An indoor delivery robot has a swinging arm on each side, which links a drive wheel with a castor. Both arms must pivot on one axis in the welded base frame.

- Distances are along the pivot axis from the robot's middle, alike on both sides.
- Frame: two steel cheeks, 6 mm thick, from 155 to 161 mm, each with a 25.3 mm hole. The frame can't be machined once it is joined.
- A frame tube runs between the cheeks, its face 15 mm from the axis.
- Arms: plastic bushes with a 20.02 mm bore; their flange faces lie at 178.5 and 217.5 mm.
- Each arm swings ±3.5°, slides on from outside, and must be removable from there with hand tools.
- Load: 2,000 N on each arm, shocks included. It acts at up to 232 mm, since the drive wheel stands at 230 mm, and the castor, which swivels at 198 mm with a trail of 36 mm, reaches out to 234 mm.
- Indoor use, with wet cleaning of floors.
- 150 a year.

Two separate stubs would need lining up in a frame that I can't machine afterwards. One shaft through both cheeks keeps the two journals in line by itself, so I turn it complete and then weld it in.

I start from 25 mm bright S355 bar, which passes the cheek holes as it is and clears the frame tube by 2.5 mm. Only the ends are turned, to 19.96 mm for the bushes. The shoulders stand at 178.2 mm and the ends at 217.8 mm, which leaves each arm 0.6 mm of end play when a washer is screwed against the end.

At the shoulder the load bends the journal with 2,000 x 53.8 = 107,600 N mm, or 138 MPa. At the cheek's outer face the full bar sees 2,000 x 71 = 142,000 N mm, or 93 MPa. Both are well below the 345 MPa at which S355 of this thickness yields, even beside a weld.

Each end has an M8 thread 20 mm deep for the retaining screw. It ends well outside the shoulder, so it doesn't weaken that section. A 1 mm chamfer leads the bushes on.

The journals have only 0.06 mm of clearance in the bushes, which paint would fill. So I have the journals, shoulders and threads masked when the frame is painted. That leaves bare steel near wet floors, so the journals and shoulders get a water-resistant grease before the arms go on, and again whenever an arm is taken off.

CAD program (CadQuery, mm):

```python
"""Pivot shaft. Turned before it is welded through both cheeks, so the frame needs no machining. A rocker slides on to each end."""

import cadquery as cq

SIDES = (-1, 1)
CASTOR_X = 198
ARM_W = 36
PIVOT_D = 20
PIVOT_BAR = 25
BUSH_FLANGE = 1.5
ARM_PLAY = 0.3
PIVOT_SHOULDER, PIVOT_END = (CASTOR_X + s * (ARM_W / 2 + BUSH_FLANGE + ARM_PLAY) for s in SIDES)

PIVOT_RUN, PIVOT_THREAD = PIVOT_D - 0.04, 20  # journals, shoulders and threads are masked from the frame's paint; journals and shoulders are greased

r, bar = PIVOT_RUN / 2, PIVOT_BAR / 2
# Radius and height of each corner of a turned piece.
end = [(bar, PIVOT_SHOULDER), (r, PIVOT_SHOULDER), (r, PIVOT_END - 1), (r - 1, PIVOT_END), (0, PIVOT_END)]
shaft = (
    cq.Workplane("XZ")
    .polyline([(a, -b) for a, b in end[::-1]] + end)
    .close()
    .revolve(360, (0, 0, 0), (0, 1, 0))
)
for s in SIDES:
    face = cq.Workplane("XY", origin=(0, 0, s * PIVOT_END))
    shaft = shaft.cut(face.circle(8 / 2).extrude(-s * PIVOT_THREAD))
    shaft = shaft.cut(face.circle(6.8 / 2).extrude(-s * (PIVOT_THREAD + 5)))

result = shaft
```
